A motor is bolted to an 11 mm plate and slides 1 mm each way to tension a belt. This part is the common nut for its two outer screws, and a jack screw pulls on it to move the motor.

Measure outward from the motor's axis, and depth from the plate's belt side. The two M5 motor screws are 24.75 mm outward, 24.75 mm above and below the axis. They come from the motor's side. The M3 jack screw enters through the plate's edge, 39.4 mm outward, level with the axis and 7 mm deep. The motor's round pilot, 25 mm in radius, fills the depth from 8 to 11 mm.

The part lies in the plate, which can be pocketed to suit but must keep 1 mm of floor on the motor's side. The part may not stand proud on the belt side; only the M5 screws' tips do, by 2 mm. Allow 400 N of pull. It lives in a closed, dry box; 400 are needed yearly.

Threads decide the material: in C45 steel, 5 mm of thickness gives each M5 screw a full diameter of thread. The bar is milled from flat stock and blackened, which is enough in a dry box.

It is 58.5 mm long and 9 mm wide, and spans both motor screws. Neither thread can turn, so no spanner is needed on the belt side.

The jack screw lies 7 mm deep, below the 5 mm bar, so a lug 9.6 mm deep stands at the middle. It still leaves 0.4 mm above the plate's 1 mm floor. The lug shares its depth with the motor's pilot, so it starts 25.5 mm from the axis, 0.5 mm clear, and ends at 33 mm. That gives 7.5 mm for the M3 thread. At 400 N the screw's 5 mm² stress area sees 80 MPa.

The bar's ends have 4 mm radii and the lug's roots 2.6 mm, so ordinary cutters can make both the bar and its pocket.

CAD program (FreeCAD, mm):

```python
"""Tension bar. The nut of the motor's two outer screws; the jack screw pulls on its lug.

x is the depth from the plate's belt side. y = 0 is the line of the two motor screws, 24.75 outward from the motor's axis,
and outward is -y. z = 0 is level with the axis.
"""

import math
import FreeCAD as App
import Part
from FreeCAD import Vector

PLATE_T = 11
JACK_X = -4
POCKET_DEEP = 5
BAR_W = 9
BAR_R = 4
LUG_W = 9
LUG_IN = 25.5
LUG_OUT = 33
LUG_H = 9.6
LUG_R = 2.6
MOTOR_PCD = 70
BOLT = MOTOR_PCD / 2 * math.sin(math.radians(45))


def both(value):
    return (-value, value)


def outline(corners):
    """A face on the YZ plane through square corners (y, z, radius), counter-clockwise."""
    points = [Vector(0, y, z) for y, z, radius in corners]
    arcs = []
    for i, point in enumerate(points):
        radius = corners[i][2]
        start = point + (points[i - 1] - point).normalize() * radius
        end = point + (points[(i + 1) % len(points)] - point).normalize() * radius
        centre = start + end - point
        middle = centre + (point - centre).normalize() * radius
        arcs.append((start, middle, end))
    edges = []
    for i, (start, middle, end) in enumerate(arcs):
        edges.append(Part.LineSegment(arcs[i - 1][2], start).toShape())
        edges.append(Part.Arc(start, middle, end).toShape())
    return Part.Face(Part.Wire(edges))


BAR_L = 2 * BOLT + BAR_W
TENSION_BAR = [(BAR_W / 2, -BAR_L / 2, BAR_R), (BAR_W / 2, BAR_L / 2, BAR_R), (-BAR_W / 2, BAR_L / 2, BAR_R),
               (-BAR_W / 2, LUG_W / 2, LUG_R), (BOLT - LUG_OUT, LUG_W / 2, 0.5), (BOLT - LUG_OUT, -LUG_W / 2, 0.5),
               (-BAR_W / 2, -LUG_W / 2, LUG_R), (-BAR_W / 2, -BAR_L / 2, BAR_R)]

bar = outline(TENSION_BAR).extrude(Vector(LUG_H, 0, 0))

pocket = Part.makeBox(LUG_H, BAR_L, BAR_L, Vector(POCKET_DEEP, -BAR_L / 2, -BAR_L / 2))
lug = Part.makeBox(LUG_H, BAR_L, LUG_W, Vector(POCKET_DEEP, BOLT - LUG_IN - BAR_L, -LUG_W / 2))
bar = bar.cut(pocket.cut(lug)).removeSplitter()

for z in both(BOLT):
    bar = bar.cut(Part.makeCylinder(5 / 2, POCKET_DEEP, Vector(0, 0, z), Vector(1, 0, 0)))
bar = bar.cut(Part.makeCylinder(3 / 2, LUG_OUT - LUG_IN, Vector(PLATE_T + JACK_X, BOLT - LUG_OUT, 0), Vector(0, 1, 0)))

result = bar.removeSplitter()
Part.show(result)
```
